We need the hand lever of a toggle latch. Take the pivot axis as datum, with x towards the hand and the latch shut.

It sits between two ears 16.6 mm apart, whose inside bends have a 1.6 mm radius and start from a floor 6.1 mm below the axis. The floor runs back to x = 26 and is the closing stop. Two short pins, one a side, are set tight at 3.6 mm diameter; between them a 5 mm rod must pass along the centre line. The rod screws into a cross barrel at x = 11.8, level with the axis. The barrel is 11.8 mm long and 8.5 mm in diameter, with 3.2 mm journals that turn in the lever, 16.5 mm over all.

The panel is 8.1 mm below the axis. A finger needs about 7 mm under the handle, which gets a soft skin just over 1 mm thick. Keep the bare lever below 7 mm above the axis and within x = 58. The rod pulls 980 N at worst; closing at 490 N should take no more than 60 N by hand. We make 300,000 a year.

The rod needs the middle free, so I bend one 2 mm strip to a U with its arms on edge, 12.2 mm apart. That leaves 0.2 mm at each end of the barrel and 0.2 mm to each ear. S355 is stamped and zinc plated. The barrel's journals can't pass a closed U, so one arm leaves the die ajar and is pressed shut over them.

Each arm is squeezed by 490 N between its two holes, and the 3.2 mm journal bears on it at 490 / (3.2 × 2) = 77 MPa. The ears, also of 2 mm sheet, hold the pins 2.2 mm outside the arm's middle, which bends it sideways by up to 490 × 2.2 = 1,080 N·mm. It is 9.4 mm deep round the pivot, which leaves 5.8 × 2 mm beside the 3.6 mm hole. Even if that took the whole bend, 1,080 / (5.8 × 2² / 6) = 279 MPa stays under the steel's yield of 355 MPa. With the lever centred, the 4.7 mm nose radius also clears the ears' bends. The journal holes are 3.4 mm, for 0.2 mm of play.

A flat heel from x = 20 to 24 lands on the floor. From there the arms taper to 5 mm at a knee at x = 39, where the handle cranks up 28°. That gives the finger its room beneath the bow, and the top stays about 6 mm above the axis. The handle's end is about 52 mm from the pivot, 4.4 times the barrel's throw.

The model, in build123d:

```python
"""Lever. Origin at the knee, midway between the arms, with x along the raised handle.
on_arm() takes x and height from the pivot axis, as the brief gives them."""

from math import acos, atan2, cos, degrees, radians, sin, tan
from build123d import *

T = 2  # sheet of base and lever
PIVOT_Z = 8.1
ARM_GAP, NOSE_R = 12.2, 4.7
ARM_L, THROW = 39, 11.8  # from the rivets to the knee and to the trunnion
KNEE_DROP, CRANK, KNEE_R = 2.5, 28, 9
HEEL_FROM, HEEL_TO = 20, 24  # a flat in each arm's lower edge, which stops the lever on the base
HANDLE_L, HANDLE_W, BOW_R = 13, 5, 3  # the steel in the grip
ARM_HOLE = 3.6
JOURNAL_HOLE = 3.4


def polar(length, angle):
    return Vector(length * cos(radians(angle)), length * sin(radians(angle)))


def near(vertices, *points):
    return [vertices.sort_by_distance(point)[0] for point in points]


def on_arm(along, up=0):
    """A point of the lever's side: along the line from the rivets through the trunnion, and square to it."""
    return polar(along - ARM_L, -CRANK) + polar(up + KNEE_DROP, 90 - CRANK)


def on_nose(point, side):
    """Where an edge from that point meets the lever's nose, above (1) or below (-1)."""
    way = point - on_arm(0)
    return on_arm(0) + polar(NOSE_R, degrees(atan2(way.Y, way.X) + side * acos(NOSE_R / way.length)))


LEVER_HOLES = [(on_arm(0), ARM_HOLE), (on_arm(THROW), JOURNAL_HOLE)]
KNEE_MITRE = HANDLE_W / 2 * tan(radians(CRANK / 2))
BOW_X, BOW_Y = HANDLE_L - T - BOW_R, ARM_GAP / 2 - BOW_R  # centre of the bow's bends


def lever_side(end):
    """An arm and the handle as far as x = end, without the holes."""
    knee, heel = Vector(KNEE_MITRE, HANDLE_W / 2), [on_arm(x, T - PIVOT_Z) for x in (HEEL_FROM, HEEL_TO)]
    with BuildSketch() as side:
        Polygon(on_nose(knee, 1), on_nose(heel[0], -1), *heel, -knee, (end, -HANDLE_W / 2), (end, HANDLE_W / 2), knee, align=None)
        fillet(near(side.vertices(), -knee), KNEE_R + HANDLE_W / 2)
        fillet(near(side.vertices(), knee), KNEE_R - HANDLE_W / 2)
        with Locations(on_arm(0)):
            Circle(NOSE_R)
    return side.sketch


def lever_half(ajar=0, slack=0):
    """Half the bow and one arm. An arm that still stands ajar has a straight longer by slack."""
    bend = Axis((BOW_X, BOW_Y, 0), (0, 0, 1))
    outside = Location(bend.position, (0, 0, -ajar)) * Location((-BOW_X - slack, BOW_R + T, 0), (90, 0, 0))
    with BuildPart() as half:
        with Locations((HANDLE_L, 0, 0)):
            Box(T, BOW_Y, HANDLE_W, align=(Align.MAX, Align.MIN, Align.CENTER))
        revolve(half.faces().sort_by(Axis.Y)[-1], bend, 90 - ajar)
        with BuildSketch(outside):
            add(lever_side(BOW_X + slack))
            for centre, d in LEVER_HOLES:
                with Locations(centre):
                    Circle(d / 2, mode=Mode.SUBTRACT)
        extrude(amount=T)
    return half.part


with BuildPart() as lever:
    add(lever_half())
    mirror(about=Plane.XZ)

result = lever.part
```
